Two dose-rate probes ride outside a robot's watertight wall, one above the other, pointing to the rear. They need a holder that keeps their plugs dry.

- Each probe has a barrel 39.9 mm across and 18 mm long, with an O-ring 14 mm from its head. The head is 48 mm across and stays outside.
- A 10 mm plug reaches 15 mm beyond the barrel. Its lead turns toward the wall 10 mm beyond the barrel.
- Positions on the wall are from midway between two 14.6 mm lead holes, which are 31.5 above and below. M5 screws on bonded seals come from inside and reach 8 mm into the part, at 18 to the rear, ±31.5, and at 2 forward, level with the middle.
- A 14 mm bush must hold tight in the part at each lead hole.
- Nothing stands out more than 100 mm from the wall.
- It is waded and rinsed. Probes can be changed from outside. We need 6 a year.

One block for both probes needs only one seat on the wall. It is milled from 6061-T6 and measures 119 × 63 × 40 mm, with its outline rounded about the two probes.

Each probe slides into a 40 mm seat, 18 mm deep, and its O-ring seals there. Behind it a 36 mm bore makes room for the plug, to 36 mm from the mouth. It leaves 4 mm of floor. A 14 mm way leads from that room to the wall and holds the bush. A shallow recess round it takes an O-ring against the wall, so the plug's room belongs to the dry side.

An M5 set screw clamps each barrel 6 mm from the mouth. That is outside the probe's O-ring, so its thread opens no path for water. But at each change of probe the O-ring slides over the hole's inner edge, which if left sharp can nick it and let water in. So each hole has a countersink 6 mm across where it enters the seat, with its edge rounded smooth by hand, since the model draws it sharp. The screw is first backed out by two turns, 1.6 mm, which keeps its end clear of the O-ring too. The axes stand 35 mm off the wall, which leaves 4 mm between the blind M5 mounting threads and the probe seats.

The model, in FreeCAD:

```python
"""Probe holder. The probes lie along z, which runs to the rear; z = 0 is 8 mm to the rear of the lead holes. The wall lies on y = 0 and x runs downward."""

import math
import FreeCAD as App
import Part
from FreeCAD import Vector

PITCH = {3: 0.5, 4: 0.7, 5: 0.8, 6: 1, 8: 1.25, 10: 1.5}  # coarse threads
LEAD_IN = 0.5  # chamfer on bores, spigots and shaft ends
Y = Vector(0, 1, 0)
Z = Vector(0, 0, 1)


def grid(xs, ys):
    return [(x, y) for x in xs for y in ys]


def above(points, z):
    """Places of holes or screws that enter a face at z from above."""
    return facing(Z, *[(x, y, z) for x, y in points])


def facing(way, *points):
    """Places of holes or screws that enter a face whose normal is way."""
    return [(Vector(*point), way) for point in points]


def drill(shape, places, diameter, depth):
    for point, way in places:
        shape = shape.cut(Part.makeCylinder(diameter / 2, depth, point, -way))
    return shape


def tap(shape, places, thread, reach):
    """Blind tapped holes for screws that go in by reach."""
    return drill(shape, places, thread, math.ceil(reach + 3.5 * PITCH[thread]))


def seat(shape, places, diameter, depth, lead=LEAD_IN):
    """A bore with its lead-in."""
    shape = drill(shape, places, diameter, depth)
    for point, way in places:
        shape = shape.cut(Part.makeCone(diameter / 2 + lead, diameter / 2, lead, point, -way))
    return shape


def arc(centre, radius, start, end):
    """Start, middle and end of an arc of less than half a turn."""
    middle = (start + end) * 0.5 - centre
    return start, centre + middle * (radius / middle.Length), end


def outline(axis, radius, half, top, corner, ease):
    """A block on y = 0 with a round boss on each side, its inner corners eased."""
    reach = radius + ease
    low = Vector(half + ease, axis.y - math.sqrt(reach**2 - (half + ease - axis.x)**2), 0)
    high = Vector(axis.x - math.sqrt(reach**2 - (top + ease - axis.y)**2), top + ease, 0)
    boss_start = axis + (low - axis) * (radius / reach)
    boss_end = axis + (high - axis) * (radius / reach)
    foot = Vector(half - corner, 0, 0)
    side_start = Vector(half, corner, 0)
    side_end = Vector(half, low.y, 0)
    crest = Vector(high.x, top, 0)

    right = [
        arc(Vector(half - corner, corner, 0), corner, foot, side_start),
        (side_start, side_end),
        arc(low, ease, side_end, boss_start),
        (boss_start, axis + Vector(radius, 0, 0), boss_end),
        arc(high, ease, boss_end, crest),
    ]
    left = [[Vector(-p.x, p.y, 0) for p in reversed(points)] for points in reversed(right)]
    loop = [*right, (crest, left[0][0]), *left, (left[-1][-1], foot)]
    edges = [
        Part.Arc(*points).toShape() if len(points) == 3 else Part.makeLine(*points)
        for points in loop
    ]
    return Part.Face(Part.Wire(edges))


BOX_Y = 208
PROBE_Y = 243
PROBE_Z = (513, 576)
PROBE_D = 56
PROBE_HALF = 20
PROBE_BARREL = (40, 18)
PROBE_ROOM = (36, 36)
PROBE_LEAD = 8
PROBE_WAY = 14
WAY_SEAL = (19.2, 1.5)
HOLDER_SCREWS = [*grid([-10], PROBE_Z), (10, sum(PROBE_Z) / 2)]  # ahead of the holder's middle, and height
PROBES = [(sum(PROBE_Z) / 2 - z, PROBE_Y - BOX_Y) for z in PROBE_Z]  # their axes in the holder
PROBE_SCREWS = facing(Y, *[(x, y + PROBE_D / 2, PROBE_HALF - 6) for x, y in PROBES])

stand, ways = PROBE_Y - BOX_Y, facing(-Y, *[(x, 0, -PROBE_LEAD) for x, _ in PROBES])
shape = outline(Vector(*PROBES[0], 0), PROBE_D / 2, 47, stand + 17, 2, 5.5)
shape.translate(Vector(0, 0, -PROBE_HALF))
holder = shape.extrude(Z * (2 * PROBE_HALF))
holder = seat(holder, above(PROBES, PROBE_HALF), *PROBE_BARREL)
holder = drill(holder, above(PROBES, PROBE_HALF), *PROBE_ROOM)
holder = tap(holder, facing(-Y, *[(sum(PROBE_Z) / 2 - z, 0, -x) for x, z in HOLDER_SCREWS]), 5, 8)
holder = drill(holder, PROBE_SCREWS, 5, 9)
for x, y in PROBES:
    point = Vector(x, y + PROBE_BARREL[0] / 2 - 0.5, PROBE_HALF - 6)
    holder = holder.cut(Part.makeCone(3.5, 2.5, 1, point, Y))  # 6 across at the seat's wall; the edge is drawn sharp, and must be rounded smooth by hand for the probe's O-ring
holder = drill(holder, ways, PROBE_WAY, stand - 10)
holder = drill(holder, ways, *WAY_SEAL)

result = holder.removeSplitter()
Part.show(result)
```
